Each end of a vacuum furnace's hot zone is closed by a pack of five flat heat shields. The two nearest the heat are molybdenum; this part is used for the other three. Positions are in mm from the pack's middle.

- The hot zone's opening is twelve-sided, 660 across flats and 679 across corners. The shield must cover it.
- Twelve pins of 3.2 pass through all layers, at (±93.5, ±106), (±280.5, ±106) and (±93.5, ±285).
- Between the layers lie wire hoops, 5.5 thick and 609 in mean diameter.
- At the rear end, four posts, 19 thick, stand beside the shields on a 770 circle and mustn't be touched.
- At full heat the shield grows by up to 2%, and it must stay flat and centred.
- Vacuum, and nitrogen during quenching.
- Six per furnace, 72 a year.

Behind two molybdenum layers stainless steel is good enough, and cheaper. A shield works by its surface, so I keep it thin: a disc of 0.38 mm sheet, cut by laser, weighs 1.2 kg and stores little heat that the quench must remove.

At 712 mm across, it reaches 17 mm past the opening's corners. Hot, it measures 712 × 1.02 = 726 mm, still 12 mm clear of the posts on each side.

Round holes would hold the sheet at twelve points and make it buckle as it grows. So every pin has a slot that points to the middle. The sheet can grow outward everywhere, yet the slots' sides, 3.6 mm apart, keep it centred.

A pin 300 mm out needs 300 × 0.02 = 6 mm on the side toward the middle, as the sheet moves outward past it. I give it the same on the other side, which is spare and makes its slot 15.6 mm long. The slots of the four inner pins, 141 mm out, are only 9.3 mm long.

The model, in build123d:

```python
"""Steel end shield."""

from build123d import *

SHIELD_T = (0.76, 0.38, 0.38, 0.38, 0.38)  # two of molybdenum, three of stainless steel
GROWTH = (0.008, 0.008, 0.02, 0.02, 0.02)
PIN_HOLE = 3.6
END_D = 712
END_PIN_SPAN, END_PIN_ROWS = 187, (106, 285)  # the pins of an end pack are the legs of hairpins
END_HAIRPINS = [(i * END_PIN_SPAN, j * END_PIN_ROWS[0]) for i in (-1, 1) for j in (-1, 1)] + [(0, j * END_PIN_ROWS[1]) for j in (-1, 1)]
END_PINS = [(x + i * END_PIN_SPAN / 2, y) for x, y in END_HAIRPINS for i in (-1, 1)]
Z = Vector(0, 0, 1)
CUT = Mode.SUBTRACT
LOW = (Align.CENTER, Align.CENTER, Align.MIN)


def seat(at, way, across=None):
    """A place whose z points along way, and whose x along across."""
    return (Plane(at, x_dir=across, z_dir=way) if across is not None else Plane(at, z_dir=way)).location


def rayed(place, points, z, way=Z):
    """A place at each point, with its x away from the middle."""
    return [place * seat((x, y, z), way, (x, y, 0)) for x, y in points]


def peg(d, length, *places, mode=Mode.ADD):
    with Locations(*places):
        Cylinder(d / 2, length, align=LOW, mode=mode)


def disc(d, z0, z1, at=((0, 0),)):
    peg(d, z1 - z0, *[Pos(x, y, z0) for x, y in at])


def slot_length(k, place):
    return PIN_HOLE + round(2 * GROWTH[k] * place.position.length, 1)


def pin_slots(k, pins):
    """They point to the middle, so that a sheet can grow and still stays centred."""
    with BuildSketch() as slots:
        for place in rayed(Pos(), pins, 0):
            with Locations(place):
                SlotOverall(slot_length(k, place), PIN_HOLE)
    extrude(slots.sketch, SHIELD_T[k], mode=CUT)


k = 2

with BuildPart() as shield:
    disc(END_D, 0, SHIELD_T[k])
    pin_slots(k, END_PINS)

result = shield.part
```
